Design the floor, back and roof of an outdoor wall cabinet, 3,000 a year. Datum: x from the middle, y from the wall (front negative), z up. Outer faces: floor z 2, roof 416, back y -20; separate end walls close x ±286. A foam gasket, 10 wide, seats at y -222.9 on z 15–25 and 393–403.

Floor: M40 glands (219, -170), (219, -106); M25 (79, -100), (116, -100); M50 (-232, -150); M6 earth studs (-250, -70), (-170, -110); M6 bracket screws (±150, -40); M4 hinge screws x ±111, ±149, y -207.5, -187.5, into tapped plates welded on inside.
Floor and roof: M4 (±275, -107).
Roof: M4 latch screws x ±179, ±213, y -185; M12 antenna (-205, -90).
Back (x, z): M50 (-95, 39); M5 standoffs (-190, 340), (-40, 228), (214, 345), (-237, 38), (10, 34), (248, 60).

It stands on a ledge, y -55 to -20, rated 80 kg; hooks hold its back.

Rain stands on the roof, so I want no seam there. Floor, back and roof are one laser-cut blank of 1.5 mm DC01 steel with four bends, powder coated after the end walls are welded in.

The two front bends turn 24 mm flanges up from the floor and down from the roof at the front. They give the 10 mm gasket a flat seat, and they stiffen the long free edges that the gasket presses on. The opening between them is 366 mm high.

The ledge bears right beside the bend between floor and back, so what hangs on the back goes straight down into the ledge instead of bending the floor across its depth.

Gland holes are 0.4 mm over their threads. Holes for pressed-in nuts and standoffs are cut to the fastener's size: 5.4 for M4, 8.7 for M6, 7.1 for the M5 standoffs. The M4 nuts have closed ends, as rain would come in through open ones in the roof. Hinge holes are plain 4.5 clearance. All are cut flat with the blank, so their places do not depend on a later drilling jig.

The model, in build123d:

```python
"""Chassis. Back, roof and floor in one blank, with return flanges for the gasket."""

import math
from build123d import *

DEPTH = 230
SIDES = (-1, 1)
SKIN = 1.5
STOUT = 2
CLEAR = {3: 3.4, 4: 4.5, 5: 5.5, 6: 6.6, 8: 9}
CLINCH_HOLE = {3: 4.2, 4: 5.4, 6: 8.7}
STANDOFF_HOLE = {3: 4.2, 5: 7.1}
ENTRY_PLAY = 0.4  # EN 62444 gland holes, over the thread
GASKET_GAP = 3.6
HINGE_X = 130
HINGE_Y = -224.5
HINGE_HOLES = [(side * 19, y) for y in (17, 37) for side in SIDES]
LATCH_X = 196
LATCH_Y = -180
LATCH_FEET = [(side * 17, -5) for side in SIDES]
HALF, FLOOR, ROOF, BACK = 286, 2, 416, -20  # chassis, outside
FRONT = -DEPTH + SKIN + STOUT + GASKET_GAP
RETURN = 24  # flange that the gasket bears on
GLANDS = [(219, -170), (219, -106)]
DATA_PORTS = [(79, -100), (116, -100)]
FLOOR_ENTRY = (-232, -150)
REAR_ENTRY = (-95, 39)
BONDING_STUD = (-250, -70)
CHASSIS_EARTH = (-170, -110)
ANTENNA = (-205, -90)
COVER_SCREWS = [(side * 275, -107) for side in SIDES]
LEDGE_SCREWS = [(side * 150, -40) for side in SIDES]
PLATE_SCREWS = [(-190, 340), (-40, 228), (214, 345), (-237, 38), (10, 34), (248, 60)]


def pegs(d, start, end, places=((0, 0),), plane=Plane.XY, mode=Mode.ADD):
    """Cylinders square to a plane, from one height over it to another."""
    with Locations(*[plane.location * Pos(x, y, (start + end) / 2) for x, y in places]):
        Cylinder(d / 2, abs(end - start), mode=mode)


def holes(d, start, end, places=((0, 0),), plane=Plane.XY):
    pegs(d, start, end, places, plane, Mode.SUBTRACT)


def figure(points, plane=Plane.XY):
    """A closed outline; a third number rounds its corner."""
    with BuildSketch(plane) as outline:
        corners = [p[:2] for p in points]
        area = sum(a[0] * b[1] - b[0] * a[1] for a, b in zip(corners, corners[1:] + corners[:1]))
        Polygon(*(corners if area > 0 else corners[::-1]), align=None)
        for radius in sorted({p[2] for p in points if len(p) == 3}):
            fillet([min(outline.vertices(), key=lambda v: math.dist((v.X, v.Y), p[:2])) for p in points if p[2:] == (radius,)], radius)
    return outline.sketch


def folded(plane, points, t, start, end, radius=None):
    """Bent sheet: one face runs through the points, the metal lies to their left, and it reaches from start to end over the plane."""
    radius = radius or t
    path = [Vector(*p) for p in points]
    ways = [(b - a).normalized() for a, b in zip(path, path[1:])]
    lefts = [Vector(-w.Y, w.X) for w in ways]
    near, far = [points[0]], [tuple(path[0] + lefts[0] * t)[:2]]
    for p, a, b in zip(path[1:], lefts, lefts[1:]):
        q, turns_left = p + (a + b) * (t / (1 + a.dot(b))), a.cross(b).Z > 0
        near.append((p.X, p.Y, radius + t * turns_left))
        far.append((q.X, q.Y, radius + t * (not turns_left)))
    outline = [*near, points[-1], tuple(path[-1] + lefts[-1] * t)[:2], *far[::-1]]
    extrude(figure(outline, plane.offset(start)), end - start, dir=plane.z_dir)


def about(centre, places):
    return [(centre[0] + x, centre[1] + y) for x, y in places]


floor, roof, back = (FLOOR, FLOOR + SKIN), (ROOF - SKIN, ROOF), (-BACK, SKIN - BACK)
with BuildPart() as chassis:
    folded(Plane.YZ, [(FRONT, FLOOR + RETURN), (FRONT, FLOOR), (BACK, FLOOR), (BACK, ROOF), (FRONT, ROOF), (FRONT, ROOF - RETURN)], SKIN, -HALF, HALF)
    holes(40 + ENTRY_PLAY, *floor, GLANDS)
    holes(25 + ENTRY_PLAY, *floor, DATA_PORTS)
    holes(50 + ENTRY_PLAY, *floor, [FLOOR_ENTRY])
    holes(6, *floor, [BONDING_STUD, CHASSIS_EARTH])
    holes(CLINCH_HOLE[6], *floor, LEDGE_SCREWS)
    holes(CLINCH_HOLE[4], *floor, COVER_SCREWS)
    holes(CLEAR[4], *floor, [p for side in SIDES for p in about((side * HINGE_X, HINGE_Y), HINGE_HOLES)])
    holes(CLINCH_HOLE[4], *roof, COVER_SCREWS + [p for side in SIDES for p in about((side * LATCH_X, LATCH_Y), LATCH_FEET)])
    holes(12 + ENTRY_PLAY, *roof, [ANTENNA])
    holes(50 + ENTRY_PLAY, *back, [REAR_ENTRY], Plane.XZ)
    holes(STANDOFF_HOLE[5], *back, PLATE_SCREWS, Plane.XZ)

result = chassis.part
```
